Air must not slip round the filter of a robot vacuum cleaner, nor in past the cover above it. Both sit in a rectangular well that measures 108.4 × 53.4 mm at its mouth and narrows downward by 0.55° a side. The filter's frame is 104 × 49 mm and lies 12.8 to 19.3 mm below the mouth; the cover's skirt has the same outline and reaches from the mouth down to the filter. One seal goes round each, glued to it, and the same part must serve both. An air outlet cuts through the well's wall from 7.1 to 12.5 mm below the mouth, and has to stay open; a notch in the skirt, from 5.8 mm below the mouth to the skirt's lower edge, lets the air through to it. Suction is 2.7 kPa at most. The seals also hold filter and cover in place by friction, and owners pull both out by hand for cleaning. 200,000 a year.

The space round the frame is (108.4 − 104) / 2 = 2.2 mm at the mouth and about 2.05 mm where the filter sits. A foam ring 3 mm wide is squeezed there by 27 to 32 per cent. That closes the gap, takes up the well's draft, and grips enough to hold both parts without clips.

The ring's opening is 104 × 49 mm, so it fits frame and skirt alike, and one die cuts both seals. Outside it measures 110 × 55 mm, with 5 mm corners that follow the well.

It is 3 mm high. Round the cover it fits between the mouth and the skirt's notch, which begins 5.8 mm down; round the filter it lies wholly below the outlet. So neither seal blocks the air.

The foam must be closed-cell, such as soft EPDM sponge: open-cell foam squeezed this little still lets air through. It is cheap to cut from sheet, and soft enough for the filter to come out by hand. A moulded rubber lip would need a mould for the same job.

The model, in FreeCAD:

```python
"""Filter seal."""

import math

import FreeCAD as App
import Part
from FreeCAD import Vector

GASKET_T = 3.0  # width and height of the soft foam; its width is squeezed by 27 to 32 per cent
BIN_FRONT = -44.7
WELL_HALF = 56.0
WELL_Y = (-106.8, BIN_FRONT - 5.1)
FILTER_INSET = 4.0


def rect(x0, x1, y0, y1, r):
    k = r * (1 - math.sqrt(0.5))
    edges = [
        Part.LineSegment(Vector(x0 + r, y0, 0), Vector(x1 - r, y0, 0)),
        Part.Arc(Vector(x1 - r, y0, 0), Vector(x1 - k, y0 + k, 0), Vector(x1, y0 + r, 0)),
        Part.LineSegment(Vector(x1, y0 + r, 0), Vector(x1, y1 - r, 0)),
        Part.Arc(Vector(x1, y1 - r, 0), Vector(x1 - k, y1 - k, 0), Vector(x1 - r, y1, 0)),
        Part.LineSegment(Vector(x1 - r, y1, 0), Vector(x0 + r, y1, 0)),
        Part.Arc(Vector(x0 + r, y1, 0), Vector(x0 + k, y1 - k, 0), Vector(x0, y1 - r, 0)),
        Part.LineSegment(Vector(x0, y1 - r, 0), Vector(x0, y0 + r, 0)),
        Part.Arc(Vector(x0, y0 + r, 0), Vector(x0 + k, y0 + k, 0), Vector(x0 + r, y0, 0)),
    ]
    return Part.Face(Part.Wire([e.toShape() for e in edges]))


def well_plan(inset):
    return rect(inset - WELL_HALF, WELL_HALF - inset, WELL_Y[0] + inset, WELL_Y[1] - inset, max(6 - inset, 0.5))


WELL_MIDDLE = sum(WELL_Y) / 2
sketch = well_plan(FILTER_INSET - GASKET_T).cut(well_plan(FILTER_INSET))
sketch = sketch.translated(Vector(0, -WELL_MIDDLE, 0))
thickness = GASKET_T

result = sketch.extrude(Vector(0, 0, thickness))
Part.show(result)
```
